The last joint of a robot thumb needs a rigid core that links to the drive and carries a soft pad.

Datum: the joint's axis; y toward the pad side, z toward the tip, in mm.

- Joint: a lug on the thumb, 6 wide, with an eye of 2.6 radius and a bush for a 2 mm pin.
- Drive: a push link with a hub 6 long, on a second 2 mm pin at y = -10.2, z = -1.2; link eye radius 2.6.
- Both pins have heads 3.6 across and 0.8 high and must stay put in this part.
- The tip turns about 50° against the lug.
- A silicone pad covers the gripping side, out to z = 22, and must not peel off.
- The back of the tip is visible and gets knocked.
- No wider than the thumb body, 19.
- Loads: 10 N on the pad at z = 14; up to 120 N from the link if the joint jams.
- 3,000 a year.

Two cheeks, a slot and a shaped back in one small piece suit zinc die casting; only the holes are machined. The back is painted.

The slot is 6.25 mm wide at its narrow end and widens by draft, which passes the lug and the link's hub. It stays closed at the back, less than 0.2 mm behind the link's eye, and open to the pad side so the tip can turn.

The pins are pressed into holes of 1.98 mm, reamed through both cheeks in one pass. Counterbores of 3.8 mm seat their heads. At 120 N a pin presses the zinc with roughly 9 MPa, so the cheeks have ample strength.

Toward the tip, a tongue 13 mm long, standing 9.8 mm out of the metal back at its root and 5.2 mm at its end, reaches into the silicone and gives it a large surface. Behind it the metal continues as a nail-like back over nearly the full length of the tip, so knocks meet metal and not the edge of the pad.

Silicone does not bond to bare zinc, and a smooth, tapering tongue alone lets the pad slide away and peel off. So the tongue has two cross holes of 2.2 mm, at y = -6.8, z = 8.5 and at y = -8, z = 13, drilled in the same clamping as the pin holes; the silicone flows through them and locks itself on. The pad's designer is asked to draw the two plugs of silicone, 2.2 mm across, that fill them.

CAD program (FreeCAD, mm):

```python
"""Thumb tip core."""

import math
import FreeCAD as App
import Part
from FreeCAD import Vector

PRESS = 1.98
DRAFT = 1
HUB_EYE = 2.6
LUG_W = 6
THUMB_CRANK = (-10.2, -1.2)
THUMB_TIP = [(-8.5, 5.6, -13.9, 2.2), (-3, 7.5, -14.1, 2.8), (4.5, 8, -14.3, 3)]
THUMB_COVER = [THUMB_TIP[-1], (10, 7.9, -14.1, 2), (14.5, 7.4, -14, 0), (18.5, 6.2, -13.9, -3.3), (21, 4.2, -13.2, -6.4), (22.2, 1.2, -11.3, -9.3)]
THUMB_NAIL = Vector(0, -10.8, THUMB_TIP[-1][0])  # on the seam between the metal back and the rubber pad
THUMB_NAIL_TILT = 4
THUMB_PIN_SEAT = 6.6
THUMB_PIN_HEAD = 3.6


def polar(r, angle):
    return r * math.cos(math.radians(angle)), r * math.sin(math.radians(angle))


def bore(at, d, depth):
    """A machined hole, along -X."""
    return Part.makeCylinder(d / 2, depth, Vector(*at), Vector(-1, 0, 0))


def running_total(steps):
    total = [0]
    for step in steps:
        total.append(total[-1] + step)
    return total


def span_at(marks, s):
    """Index of the span between marks that holds s."""
    return min(sum(m <= s for m in marks), len(marks) - 1) - 1


def evenly(rows, count):
    """Rows at even steps, on curves that pass through the given ones and never overshoot them."""
    steps = [math.dist(a[:5], b[:5]) for a, b in zip(rows, rows[1:])]
    rates = [[(v - u) / h for u, v in zip(a, b)] for a, b, h in zip(rows, rows[1:], steps)]
    slopes = [rates[0], *([2 * p * q / (p + q) if p * q > 0 else 0 for p, q in zip(a, b)] for a, b in zip(rates, rates[1:])), rates[-1]]
    marks, out = running_total(steps), []
    for i in range(count):
        s = i * marks[-1] / (count - 1)
        k = span_at(marks, s)
        t, h = (s - marks[k]) / steps[k], steps[k]
        blend = ((1 + 2 * t) * (1 - t) ** 2, t * t * (3 - 2 * t), h * t * (1 - t) ** 2, h * t * t * (t - 1))
        out.append([sum(w * v for w, v in zip(blend, values)) for values in zip(rows[k], rows[k + 1], slopes[k], slopes[k + 1])])
    return out


def spline(points, start, end):
    """A cubic spline through the points, one unit of parameter apart, with the given end derivatives."""
    n = len(points) - 1
    ways = [start] + [Vector(0, 0, 0)] * (n - 1) + [end]
    for _ in range(40):  # settles the derivatives for continuous curvature
        for k in range(1, n):
            ways[k] = ((points[k + 1] - points[k - 1]) * 3 - ways[k - 1] - ways[k + 1]) * 0.25
    after = [p + w * (1 / 3) for p, w in zip(points, ways)]
    before = [p - w * (1 / 3) for p, w in zip(points, ways)]
    poles = [points[0], after[0], *(after[k] * 2 - before[k + 1] for k in range(1, n)), before[n], points[n]]
    curve = Part.BSplineCurve()
    curve.buildFromPolesMultsKnots(poles, [4] + [1] * (n - 1) + [4], [float(k) for k in range(n + 1)], False, 3)
    return curve.toShape()


def section(z, x0, x1, y0, y1, n_back, n_front, mid, spans=12):
    """A rounded outline at height z. n: 2 an ellipse, 6 nearly square. Both halves lean in from the widest line, for draft."""
    x, half, edges = (x0 + x1) / 2, (x1 - x0) / 2, []
    for high, n in ((y0 - mid, n_back), (y1 - mid, n_front)):
        lean = math.tan(math.radians(1.5 * DRAFT)) * abs(high)
        turns = [k * math.pi / 400 for k in range(401)]
        rise = [math.sin(t) ** (2 / n) if 0 < k < 400 else 0 for k, t in enumerate(turns)]
        fine = [(x + (half - lean * r) * math.copysign(abs(math.cos(t)) ** (2 / n), math.cos(t)), mid + high * r) for t, r in zip(turns, rise)]
        run = running_total(math.dist(a, b) for a, b in zip(fine, fine[1:]))
        points = []
        for k in range(spans + 1):
            s = run[-1] * k / spans
            i = span_at(run, s)
            px, py = (a + (b - a) * (s - run[i]) / (run[i + 1] - run[i]) for a, b in zip(fine[i], fine[i + 1]))
            points.append(Vector(px, py, z))
        ways = [Vector(-lean, side * high, 0).normalize() * (run[-1] / spans) for side in (1, -1)]
        edges.append(spline(points, *ways))
    return Part.Wire(edges)


def lofted(rows, count):
    return Part.makeLoft([section(*row) for row in evenly(rows, count)], True, False, False, 8)


def digit(rows, n):
    return lofted([(z, -w, w, y0, y1, n, n, (y0 + y1) / 2) for z, w, y0, y1 in rows], 3 * len(rows))


def rectangle(x0, x1, y0, y1, z):
    return Part.makePolygon([Vector(x0, y0, z), Vector(x1, y0, z), Vector(x1, y1, z), Vector(x0, y1, z), Vector(x0, y0, z)])


def rounded_rectangle(width, height, r, y, z):
    """A rectangle with round corners, centred on (0, y, z)."""
    arcs = []
    for k, (sx, sy) in enumerate(((1, 1), (-1, 1), (-1, -1), (1, -1))):
        centre = Vector(sx * (width / 2 - r), y + sy * (height / 2 - r), z)
        arcs.append([centre + Vector(*polar(r, 90 * k + a), 0) for a in (0, 45, 90)])
    edges = []
    for a, b in zip(arcs, arcs[1:] + arcs[:1]):
        edges += [Part.Arc(*a).toShape(), Part.makeLine(a[2], b[0])]
    return Part.Wire(edges)


THUMB_TIP_BORES = [b for p in ((0, 0), THUMB_CRANK) for b in (bore((9, *p), THUMB_PIN_HEAD + 0.2, 9 - THUMB_PIN_SEAT), bore((THUMB_PIN_SEAT, *p), PRESS, 15.5))]
THUMB_TIP_KEYS = [bore((2.5, *p), 2.2, 5) for p in ((-6.8, 8.5), (-8, 13))]  # cross holes in the tongue, which lock the silicone


def make_thumb_tip_core():
    top = THUMB_TIP[-1][0]
    core = digit(THUMB_TIP, 3.5)

    eye = [Vector(-10, *polar(3.3, angle)) for angle in (280, 310, 340)]
    corners = [Vector(-10, y, z) for y, z in ((5, 4), (5, 6), (-16, 6), (-16, -7.8), (-10, -7), (-7.5, -4.4))]
    outline = Part.Wire([Part.Arc(*eye).toShape(), *Part.makePolygon([eye[2], *corners, eye[0]]).Edges])
    core = core.common(Part.Face(outline).extrude(Vector(20, 0, 0)))

    x, y = (LUG_W + 0.25) / 2, THUMB_CRANK[0] - HUB_EYE - 0.1
    grow = 12 * math.tan(math.radians(DRAFT))
    slot = Part.makeLoft([rectangle(-x, x, y, y + 20, 3), rectangle(-x - grow, x + grow, y - grow, y + 20 + grow, 3 - 12)], True, True)
    core = core.cut(slot)

    tongue = Part.makeLoft([rounded_rectangle(4, 12, 1.5, -7, top), rounded_rectangle(3, 6.6, 1.2, -9.8, top + 13)], True, True)
    behind = Part.makeBox(40, 20, 50, THUMB_NAIL + Vector(-20, -20, -20))
    behind = behind.rotated(THUMB_NAIL, Vector(1, 0, 0), THUMB_NAIL_TILT)
    back = thumb_tip_skin().common(behind)
    core = core.fuse(tongue).fuse(back).removeSplitter()

    for hole in THUMB_TIP_BORES + THUMB_TIP_KEYS:
        core = core.cut(hole)
    return core.removeSplitter()


def thumb_tip_skin():
    rows = [(z, -w, w, y0, y1, n, n, (y0 + y1) / 2) for (z, w, y0, y1), n in zip(THUMB_COVER, (3.5, 3, 2.6, 2.3, 2.1, 2))]
    return lofted(rows, 18)


result = make_thumb_tip_core()
Part.show(result)
```
